- Catches warm oil that ten needles purge before a batch, and the drips between batches. The operator lifts it out by hand to empty and wipe it.
- The needles stand in a row 144 mm long, centred over the pan, with their points about 155 mm above it.
- A full purge is 20 mL; it should hold five.
- It hangs in an opening of 34 × 192 mm with 7 mm corner radii, in a plate 6 mm thick.
- Round the opening the plate offers 5 mm to rest on at the rear long side and 14 mm at the ends.
- Free depth below the plate's top: 45 mm.
- Needed: 120 a year.

Five purges make 100 mL, and the opening fixes length and width, so depth is the free size. A cavity of 30 × 188 × 21.5 mm holds about 120 mL.

I mill it from one piece of 6061-T6. There is no seam to leak or to trap oil, and 120 a year don't pay for a drawing tool. Walls and floor are 1.5 mm. The cavity's corners have a radius of 6.5 mm, which a 12 mm cutter can follow and a cloth can reach.

The body is 33 × 191 mm, so it drops into the opening with 0.5 mm all round. A rim reaches 4 mm beyond the body. Even with the pan pushed to one side it still rests on 3 mm of the plate, and it needs no fastening.

CAD program (FreeCAD, mm):

```python
"""Purge pan. Hangs by its rim, whose underside is z = 0."""

import FreeCAD as App
import Part
from FreeCAD import Vector

PAN = (33, 191, 23)
PAN_R = 6.5
PAN_WALL = 1.5
PAN_RIM = 4


def rounded_box(length, width, height, radius, z):
    """Box centred on the z axis, standing on z, with rounded upright edges."""
    box = Part.makeBox(length, width, height, Vector(-length / 2, -width / 2, z))
    upright = [e for e in box.Edges if e.BoundBox.ZLength > height / 2]
    return box.makeFillet(radius, upright)


depth = PAN[2] - PAN_WALL

rim = rounded_box(PAN[0] + 2 * PAN_RIM, PAN[1] + 2 * PAN_RIM, PAN_WALL, PAN_R + PAN_RIM, 0)
body = rounded_box(PAN[0], PAN[1], depth, PAN_R, -depth)
cavity = rounded_box(PAN[0] - 2 * PAN_WALL, PAN[1] - 2 * PAN_WALL, depth, PAN_R, PAN_WALL - depth)

pan = rim.fuse(body).removeSplitter().cut(cavity)

result = pan
Part.show(result)
```
